- Joins a drone's landing leg to the underside of its hub plate.
- Datum: where the leg's axis meets that underside. The leg leans outward 21 degrees from upright.
- Plate: M2.5 nuts pressed in at ±10 mm across the drone and ±14 mm fore and aft.
- Leg: a 16 x 14 mm carbon tube. Its top end is 6 mm down the axis, and it has a 2.6 mm cross hole, fore and aft, at 13 mm.
- Landing puts 60 N upward on the skid, 237 mm down the axis.
- A battery plate hangs 45 mm below the hub plate, its edge 17.5 mm inboard of the datum.
- The leg must come off for repair and must not twist.
- 4,000 a year.

Sixty newtons at the skid is 60 x 237 x sin 21° = 5.1 N m at the plate, so the tube needs a deep seat and the flange a wide foot. The seat holds 17.5 mm of tube in a 20 mm socket. The flange is 29 x 35 mm and 4 mm thick, and a 1.2 mm radius eases the corner where the two meet.

A slit 12 mm long opens the inboard wall at the mouth, and a lug with one screw pinches the tube there. A second screw through the cross hole stops the leg from twisting. Both nuts sit in six-sided pockets, so one key frees the leg.

It is moulded in glass-filled nylon on its side, with cores for the leg and the flange's face. The flange holes slant 21 degrees to the leg's core but stand square to the flange's face, so pins on that face's core mould them. I expect the lug to break first in a crash, before the hub plate.

The part in build123d (millimetres):

```python
"""Leg mount. About the leg's axis, with the flange slanted."""

import math
from build123d import *

TUBE_D = 16  # standard 16 x 14 carbon tube
SCREW_PITCH = 0.45
SCREW_HOLE = 2.7
NUT_H = 3.5
PAST_SEAT = NUT_H + 2 * SCREW_PITCH  # a screw stands two pitches out of its nut
NUT_POCKET, CUP_AF, CUP_H = 5.1, 7.4, 2  # pockets and cups keep the nuts from turning
PINCH_AT, PINCH_SCREW_L = 12.4, 14  # the screw across a slit clamp's ears
PINCH_T = PINCH_SCREW_L - PAST_SEAT
CROSS_HOLE, CROSS_SCREW_L = 2.6, 25  # the screw that pins a tube in its socket
CROSS_GRIP = CROSS_SCREW_L - PAST_SEAT
SLIT = 1.6
DRAFT, SLIT_DRAFT = 1, 0.6
LEG_ANGLE = 21
FLANGE_X, FLANGE_Y, FLANGE_T, FLANGE_R = 29, 35, 4, 3.5
LEG_SCREWS = (20, 28)
LEG_BOLT_AT, LEG_BOLT_BOSS_D = 13, 6.4  # cross bolt against twisting
LEG_SOCKET_D, LEG_SOCKET_L, LEG_SEAT, LEG_CORE_D = 20, 23.5, 6, 12.5
LUG_H, LUG_SLIT_L = 7.6, 12
LEAD_IN, ROOT_R = 0.4, 1.2
FLANGE_PLANE = Plane.XY.rotated((0, LEG_ANGLE, 0))
LOW = (Align.CENTER, Align.CENTER, Align.MIN)
HIGH = (Align.CENTER, Align.CENTER, Align.MAX)
QUADRANTS = ((1, 1), (-1, 1), (-1, -1), (1, -1))


def corners(pitch):
    """The four points of a rectangular hole pattern."""
    return [(i * pitch[0] / 2, j * pitch[1] / 2) for i, j in QUADRANTS]


def both_sides(half):
    """A closed outline from its half on one side of the x axis."""
    return [*half, *[(x, -y) for x, y in reversed(half) if y]]


def outline(points, radius=0):
    """A face through the points, anticlockwise, with rounded corners."""
    turning = sum(a[0] * b[1] - b[0] * a[1] for a, b in zip(points, [*points[1:], points[0]]))
    with BuildSketch(mode=Mode.PRIVATE) as shape:
        Polygon(*(points if turning > 0 else points[::-1]), align=None)
        if radius:
            fillet(shape.vertices(), radius)
    return shape.sketch


def tube_seat(plane, diameter, depth):
    """The room for a tube, from its mouth on the plane inward, with a lead-in."""
    with BuildPart(plane, mode=Mode.PRIVATE) as seat:
        Cylinder(diameter / 2, depth, align=HIGH)
        Cone(diameter / 2, diameter / 2 + LEAD_IN, LEAD_IN, align=HIGH)
    return seat.part


def sink(shape, plane, depth):
    """A drafted pocket of that shape, which widens from its floor on the plane out to its mouth."""
    with BuildPart(mode=Mode.PRIVATE) as pocket:
        with BuildSketch(plane):
            add(shape)
        extrude(amount=depth, taper=-DRAFT)
    return pocket.part


def slit(plane, width, depth):
    """A drafted clamping slit along the plane's x, from its mouth on the plane inward."""
    with BuildPart(mode=Mode.PRIVATE) as fin:
        with BuildSketch(plane.reverse()):
            Rectangle(width, SLIT)
        extrude(amount=depth, taper=SLIT_DRAFT)
    return fin.part


def hexagon(across_flats, rotation=0):
    with BuildSketch(mode=Mode.PRIVATE) as shape:
        RegularPolygon(across_flats / 2, 6, major_radius=False, rotation=rotation)
    return shape.sketch


def facing(origin, way, x_dir=(1, 0, 0)):
    return Plane(origin, x_dir=x_dir, z_dir=way)


def nut_cup(seat, depth):
    """A six-sided rim round a nut's seat, which reaches that deep into the wall below it."""
    with BuildPart(mode=Mode.PRIVATE) as cup:
        with BuildSketch(seat.offset(-depth)):
            add(hexagon(CUP_AF))
        extrude(amount=depth + CUP_H, taper=DRAFT)
        add(sink(hexagon(NUT_POCKET), seat, CUP_H + 1), mode=Mode.SUBTRACT)
    return cup.part


DOWN = (0, 0, -1)


def leg_core():
    """Tube seat, lightening hole and clamping slit of the leg mount."""
    mouth = facing((0, 0, -LEG_SOCKET_L), DOWN)
    with BuildPart(mode=Mode.PRIVATE) as core:
        add(tube_seat(mouth, TUBE_D, LEG_SOCKET_L - LEG_SEAT))
        with Locations((0, 0, -LEG_SEAT)):
            Cone(LEG_CORE_D / 2, LEG_CORE_D / 2 - 0.2, LEG_SEAT + FLANGE_T, align=LOW)
        add(slit(facing((-PINCH_AT, 0, -LEG_SOCKET_L), DOWN), PINCH_AT, LUG_SLIT_L))
    return core.part


half_x, half_y = FLANGE_X / 2, FLANGE_Y / 2
crown = half_y * math.tan(math.radians(DRAFT))
lug, bolt = Plane.XZ * Pos(-PINCH_AT, LUG_H / 2 - LEG_SOCKET_L), Plane.XZ * Pos(0, -LEG_BOLT_AT)
with BuildPart() as mount:
    with BuildSketch(FLANGE_PLANE) as flange:
        add(outline(both_sides([(half_x, 0), (half_x - crown, half_y), (crown - half_x, half_y), (-half_x, 0)])))
        fillet([v for v in flange.vertices() if abs(v.Y) > 1], FLANGE_R)
    extrude(amount=-FLANGE_T)
    with BuildSketch(facing((0, 0, 0), FLANGE_PLANE.x_dir, (0, 1, 0))):
        add(outline([(-half_y, 0), (-half_y, crown - FLANGE_T), (0, -FLANGE_T), (half_y, crown - FLANGE_T), (half_y, 0)]))
    extrude(amount=FLANGE_X, both=True, mode=Mode.INTERSECT)
    with Locations((0, 0, FLANGE_T)):
        Cylinder(LEG_SOCKET_D / 2, LEG_SOCKET_L + FLANGE_T, align=HIGH)
    split(bisect_by=FLANGE_PLANE, keep=Keep.BOTTOM)
    fillet([e for e in mount.edges().filter_by(GeomType.ELLIPSE) if abs(math.hypot((e @ 0.5).X, (e @ 0.5).Y) - LEG_SOCKET_D / 2) < 0.01
            and FLANGE_PLANE.to_local_coords(e @ 0.5).Z < -1], ROOT_R)
    with BuildSketch(Plane(lug), mode=Mode.PRIVATE) as ears, Locations((1, 0)):
        RectangleRounded(LUG_H + 3, LUG_H, 1.5)
    extrude(ears.sketch, PINCH_T / 2, taper=DRAFT)
    extrude(ears.sketch, PINCH_T / 2 + CUP_H, dir=(0, 1, 0), taper=DRAFT)
    add(sink(hexagon(NUT_POCKET), facing((-PINCH_AT, PINCH_T / 2, LUG_H / 2 - LEG_SOCKET_L), (0, 1, 0)), LEG_SOCKET_D / 2), mode=Mode.SUBTRACT)
    with BuildSketch(Plane(bolt)):
        Circle(LEG_BOLT_BOSS_D / 2)
    extrude(amount=CROSS_GRIP / 2, both=True, taper=DRAFT)
    add(nut_cup(facing((0, CROSS_GRIP / 2, -LEG_BOLT_AT), (0, 1, 0)), 1.5))
    for place, hole in ((lug, SCREW_HOLE), (bolt, CROSS_HOLE)):
        with Locations(place):
            Cylinder(hole / 2, CROSS_SCREW_L, mode=Mode.SUBTRACT)
    add(leg_core(), mode=Mode.SUBTRACT)
    with Locations(FLANGE_PLANE), Locations(*corners(LEG_SCREWS)):
        Cylinder(SCREW_HOLE / 2, FLANGE_T, align=HIGH, mode=Mode.SUBTRACT)

result = mount.part
```
